Each of three stepped planets in a wheel hub's gearbox has a large wheel, driven by the sun, and a small pinion, which drives the ring gear. This part is the large wheel. Datum: the planet's axis, and the pinion's shoulder at z = 0.

- Pinion seat: 12.03 diameter, from z = 0 to 8.4. The wheel must pass 9 N m to it at peak.
- Sun: module 0.8, 15 teeth, shift +0.3, axis 30 away, teeth from z = -0.5 to 8.5. It turns four times as fast as the planet and loads each wheel with 372 N.
- Thrust washer face at z = 8.5. Room for the wheel: 50.5 diameter.
- All three planets must share the load, so wheel and pinion teeth need a fixed phase.
- The housing has a 3 mm hole 14 from the planet's axis, toward the sun. A 2.9 pin in it can hold the planet while the ring gear goes on.
- Runs in grease. 720 a year.

Centre distance and ratio give 60 teeth of module 0.8 with a shift of -0.3. The tip circle is 49.12, inside the 50.5 room. At 8 wide a tooth sees about 372 / (8 x 0.8 x 0.4) = 145 MPa, modest for case-hardened 16MnCr5.

The bore is ground to 12.00, so it sits 0.03 tight on the pinion. That presses with about 240 MPa over 7 mm of contact. With friction of 0.12 it holds about 45 N m, five times the need, and no key weakens the small bore.

Phase comes from one 3 mm hole, 14 from the centre and in line with a tooth gap. It is drilled first, in a jig, and then sets the blank on the hobbing arbor. The same hole lines the wheel up with a pinion tooth at pressing, and takes the assembly pin later. One feature does all three jobs, so an error in its own place drops out. The settings at hobbing and at pressing still add up, and 0.01 of play at the hole is 0.01 x 24 / 14 = 0.017 at the teeth, so both use a tapered pin that takes up the play.

The part in CadQuery (millimetres):

```python
"""Planet wheel, drawn at its height in the hub: the pinion's shoulder is at z = 125.5, and the brief's z runs down from there."""

import math
import cadquery as cq

LEAD_IN = 0.5
BACKLASH = 0.08
FAST_MODULE = 0.8
WHEEL_TEETH = 60
SHIFT = 0.3
WHEEL_Z = (117.5, 125.5)
WHEEL_BORE = 12
TIMING_D = 3
TIMING_R = 14
WHEEL_TURN = 180 / WHEEL_TEETH


def polar(r, angle):
    return r * math.cos(math.radians(angle)), r * math.sin(math.radians(angle))


def involute(module, teeth, shift, backlash, low, high, count=3):
    """Radius and half angle of a 20 degree tooth, from low to high."""
    angle, pitch_r = math.radians(20), module * teeth / 2
    base = pitch_r * math.cos(angle)
    half = (module * (math.pi / 2 + 2 * shift * math.tan(angle)) - backlash) / (2 * pitch_r) + math.tan(angle) - angle
    low = max(low, base)
    radii = [low + (high - low) * k / (count - 1) for k in range(count)]
    return [(r, math.degrees(half - math.tan(math.acos(base / r)) + math.acos(base / r))) for r in radii]


def tip_d(module, teeth, shift=0):
    return module * (teeth + 2 + 2 * shift)


def gear(module, teeth, z, height, shift=0, backlash=BACKLASH):
    root, tip = module * (teeth / 2 - 1.25 + shift), tip_d(module, teeth, shift) / 2
    flank = involute(module, teeth, shift, backlash, root - 0.1, tip)
    left = [polar(r, a) for r, a in flank]
    right = [polar(r, -a) for r, a in flank]
    tooth = (
        cq.Workplane("XY", origin=(0, 0, z))
        .moveTo(*polar(root - 0.5, flank[0][1]))
        .lineTo(*left[0])
        .threePointArc(left[1], left[2])
        .threePointArc((tip, 0), right[2])
        .threePointArc(right[1], right[0])
        .lineTo(*polar(root - 0.5, -flank[0][1]))
        .close()
        .extrude(height)
    )
    all_teeth = [tooth.val().rotate(cq.Vector(0, 0, 0), cq.Vector(0, 0, 1), 360 * k / teeth) for k in range(teeth)]
    return (
        cq.Workplane("XY", origin=(0, 0, z))
        .circle(root)
        .extrude(height)
        .union(cq.Workplane("XY").newObject(all_teeth))
    )


TIMING_AT = polar(TIMING_R, 180 - WHEEL_TURN)  # in line with the gap that meets the sun

wheel = (
    gear(FAST_MODULE, WHEEL_TEETH, WHEEL_Z[0], WHEEL_Z[1] - WHEEL_Z[0], -SHIFT)
    .faces(">Z")
    .workplane(origin=(0, 0, 0))
    .hole(WHEEL_BORE)
)
bore_edges = cq.selectors.BoxSelector(
    (-WHEEL_BORE, -WHEEL_BORE, WHEEL_Z[0] - 1),
    (WHEEL_BORE, WHEEL_BORE, WHEEL_Z[1] + 1),
    boundingbox=True,
)
wheel = wheel.edges("%CIRCLE").edges(bore_edges).chamfer(LEAD_IN)
wheel = wheel.faces(">Z").workplane(origin=(0, 0, 0)).pushPoints([TIMING_AT]).hole(TIMING_D)

result = wheel
```
